Each wheel of a toy car has a small gearbox. You design its base: it holds the motor on one side and the inner ends of the gears' axes on the other. Datum: output axis at the motor's seat, u across, v up, z toward the wheel.

- Motor: axis at u 8.43, v 20.78. Can 20.1, flats 15.1 apart across u, boss 6.1 × 1.6. A clamp at z −25.1, 0.1 mm behind its end cap, keeps it from sliding out.
- Gears: 5.8 long, 16.7 across, on 2 × 10 mm steel pins, at (−2.41, 22.69), (−4.32, 11.86), (6.31, 9.01), lower faces at z 3, 5.8, 8.6.
- Output: 4.7 journal, z 2.1 upward; gear 16.7 across from z 11.4.
- Cover: side walls stand on the base, inner faces 1.3 mm inside its edge; roof's inner face at z 15.8, holes for 2.6 × 8 screws at (±12.7, −0.8), (8, 28.6).
- Pocket: 35.2 wide, v −10.8 to 33.5, lower corners sloping from u ±9.5 to ±17.6 at v −6.3. A wall behind takes side blows.

Grease must stay in. 200,000 a year.

Every axis position must come from one piece, or the gears' 11 mm centre distances wander. So motor seat, pin seats and journal bearing are all moulded into this plate. PA6 serves as the journal's bearing without a bush.

The plate is 1.5 mm thick and fills the pocket: 35 mm wide and 44.3 high. On the motor's side a cradle 9 mm long wraps the can with 0.12 mm of play at its mouth, and its flats stop the motor from turning. A 6.2 mm hole centres the boss.

On the gear side, 4.1 mm posts end 0.15 mm below each gear and hold 1.95 mm of its pin. The journal's bearing ends at z 5.4 and holds 3.3 mm of the journal.

Three screw posts rise to the cover's roof, with about 0.7 mm to the nearest teeth. A lip 1 mm high inside the edge centres the cover and keeps the grease in.

The model, in CadQuery:

```python
"""Motor plate."""

import math
import cadquery as cq

WALL = 1.7
DRAFT = 1
GAP = 0.15  # between a post's end and its gear
PILOT = 2.05
BOSS = 5.4
WHEEL_R = 30
PIN_D = 2
FLOOR_Z = 17.5
MODULE = 0.5
PINION_TEETH = 12
WHEEL_TEETH = 32
CENTRES = MODULE * (PINION_TEETH + WHEEL_TEETH) / 2
TRAIN_WAYS = (55, 165, 80, -10)  # from the output to gears 3, 2, 1 and the motor
GEAR_L = 5.8
GEAR_STEP = 2.8
GEAR_FIRST_Z = 3
GEAR_PIN_L, GEAR_BOSS = 10, 4.1
JOURNAL_D = 4.7
JOURNAL_Z = 5.4
CASE_T, CASE_DEPTH, CASE_SIDE = 1.5, 17.3, 1.3
CASE_HALF, CASE_TOP, CASE_BOTTOM = 17.5, 33.5, FLOOR_Z + WALL - WHEEL_R
CASE = [(-8, CASE_BOTTOM), (8, CASE_BOTTOM), (CASE_HALF, -3), (CASE_HALF, CASE_TOP), (-CASE_HALF, CASE_TOP), (-CASE_HALF, -3)]
CASE_SCREWS = [(-12.7, -0.8), (12.7, -0.8), (8, 28.6)]
MOTOR_D = 20.1
MOTOR_FLATS = 15.1
MOTOR_BOSS_D = 6.1
CRADLE_L = 9


def tan(degrees):
    return math.tan(math.radians(degrees))


def polar(r, degrees):
    return r * math.cos(math.radians(degrees)), r * math.sin(math.radians(degrees))


UP = (0, 0, 1)
DOWN = (0, 0, -1)
TRAIN = [tuple(sum(polar(CENTRES, way)[i] for way in TRAIN_WAYS[:k]) for i in (0, 1)) for k in range(5)]
MOTOR_U, MOTOR_V = TRAIN[4]
GEAR_SEATS = [(*TRAIN[3 - k], GEAR_FIRST_Z + k * GEAR_STEP) for k in range(3)]


def stub(at, way, d, length, draft=0):
    """A round post or hole, d across at its start, narrowing by its draft or widening if that is negative."""
    if draft:
        return cq.Solid.makeCone(d / 2, d / 2 - length * tan(draft), length, at, way)
    return cq.Solid.makeCylinder(d / 2, length, at, way)


def pilot(at, way, depth):
    """The cored hole that a screw cuts its thread in."""
    return stub(at, way, PILOT, depth, 0.55 * DRAFT)


def motor_can(z, way, grow, length, draft):
    """The motor's flatted round, grown all round, narrowing by its draft along its way."""
    r = MOTOR_D / 2 + grow
    flat = MOTOR_FLATS / 2 + grow
    end = math.sqrt(r**2 - flat**2)
    return (
        cq.Workplane(cq.Plane(origin=(MOTOR_U, MOTOR_V, z), xDir=(0, 1, 0), normal=way))
        .moveTo(-end, -flat)
        .lineTo(end, -flat)
        .threePointArc((r, 0), (end, flat))
        .lineTo(-end, flat)
        .threePointArc((-r, 0), (-end, -flat))
        .close()
        .extrude(length, taper=draft)
    )


def case_inside(z, inset, height):
    """The case's outline with every side moved in."""
    return (
        cq.Workplane("XY", origin=(0, 0, z))
        .polyline(CASE)
        .close()
        .offset2D(-inset)
        .extrude(height)
        .edges("|Z")
        .fillet(4 - inset)
    )


roof = CASE_DEPTH - CASE_T
plate = cq.Workplane("XY").polyline(CASE).close().extrude(CASE_T).edges("|Z").fillet(4)

# lip that sets the cover and keeps the grease in
plate = plate.union(case_inside(CASE_T, CASE_SIDE + 0.1, 1).cut(case_inside(CASE_T, CASE_SIDE + 1.1, 1)))

cradle = motor_can(0, DOWN, 1.5, CRADLE_L, DRAFT / 2).cut(motor_can(-CRADLE_L, UP, 0.12, CRADLE_L, DRAFT / 2))
plate = plate.union(cradle).cut(stub((MOTOR_U, MOTOR_V, 0), UP, MOTOR_BOSS_D + 0.1, CASE_T))

plate = plate.union(stub((0, 0, JOURNAL_Z), DOWN, JOURNAL_D + 3, JOURNAL_Z - CASE_T, -DRAFT / 2))
plate = plate.cut(stub((0, 0, CASE_T), UP, JOURNAL_D + 0.2, JOURNAL_Z - CASE_T, -DRAFT / 2))

for u, v, z in GEAR_SEATS:
    plate = plate.union(stub((u, v, z - GAP), DOWN, GEAR_BOSS, z - GAP - CASE_T, -DRAFT / 2))
    plate = plate.cut(stub((u, v, z), DOWN, PIN_D + 0.05, (GEAR_PIN_L - GEAR_L) / 2))

for u, v in CASE_SCREWS:
    plate = plate.union(stub((u, v, roof), DOWN, BOSS - 0.2, roof - CASE_T, -DRAFT / 2))
    plate = plate.cut(pilot((u, v, roof), DOWN, roof - CASE_T))

result = plate
```
